A window in an oven door has two glass panes in a stack of rigid layers. This part lies at the cool end, between the painted outer skin and the front pane, and must keep the whole stack pressed together without cracking the glass.

- Skin opening: 160 x 28 mm with 4 mm corners.
- Pane: 170 x 38 mm with 2 mm corners, centred on the opening.
- Space between skin and glass once the door is screwed shut: 2 mm, varying by a few tenths with the layers behind.
- Nothing may show inside the opening.
- Temperature here up to 150 °C, for years, with heating and cooling several times an hour.


Three thousand are needed a year.

Here the spring of the stack matters more than its sealing. A hard gasket would turn a few tenths of error into either a loose pane or a high load on the glass. I choose closed-cell silicone sponge, which stands 150 °C and stays soft.

It is 3 mm thick and is squeezed to 2 mm, a third of its height. If the gap varies by 0.3 mm, the squeeze stays between 0.7 and 1.3 mm, so a new gasket always presses. Years at 150 °C give the sponge a lasting set, though. If it loses half of its squeeze, only 0.35 mm of spring is left at the widest gap, and if it loses all, the pane is loose. So I choose a low-set grade, bought with its compression set at 150 °C stated. How much spring it keeps over the years is still to be tested.

The shape is a flat frame, 170 x 38 mm outside and 163 x 31 mm inside, with 5.5 mm inner corners. Its outside is the pane's outline. An inside of 160 x 28 mm would use the full 5 mm of overlap, but its edge would be flush with the skin's and some of it would show: the squeezed sponge bulges by two or three tenths of a millimetre, and cutting and placing can add up to 1 mm, so up to 1.3 mm in all. I therefore set the edge back by 1.5 mm, which leaves 3.5 mm of overlap. A steel-rule die cuts it from sheet in one stroke. Such a die is cheap, while a moulded frame would need a far dearer tool for the same flat part.

The model, in CadQuery:

```python
"""Pane gasket. Low-set silicone sponge, between the cool outer skin and the front pane."""

import cadquery as cq

STEEL = 1.0
BEND = 2 * STEEL  # outer radius
WINDOW_W = 160
WINDOW_H = 28
WINDOW_R = 4
PANE_LAP = 5
GASKET_T = 3
SET_BACK = 1.5  # behind the skin's edge, so that the squeezed sponge doesn't show
PANE_W, PANE_H = WINDOW_W + 2 * PANE_LAP, WINDOW_H + 2 * PANE_LAP


def glazing_frame():
    inside = (
        cq.Sketch()
        .rect(WINDOW_W + 2 * SET_BACK, WINDOW_H + 2 * SET_BACK)
        .vertices()
        .fillet(WINDOW_R + SET_BACK)
        .reset()
    )
    return (
        cq.Sketch()
        .rect(PANE_W, PANE_H)
        .vertices()
        .fillet(BEND)
        .reset()
        .face(inside, mode="s")
    )


gasket = cq.Workplane("XY").placeSketch(glazing_frame()).extrude(GASKET_T)

result = gasket
```
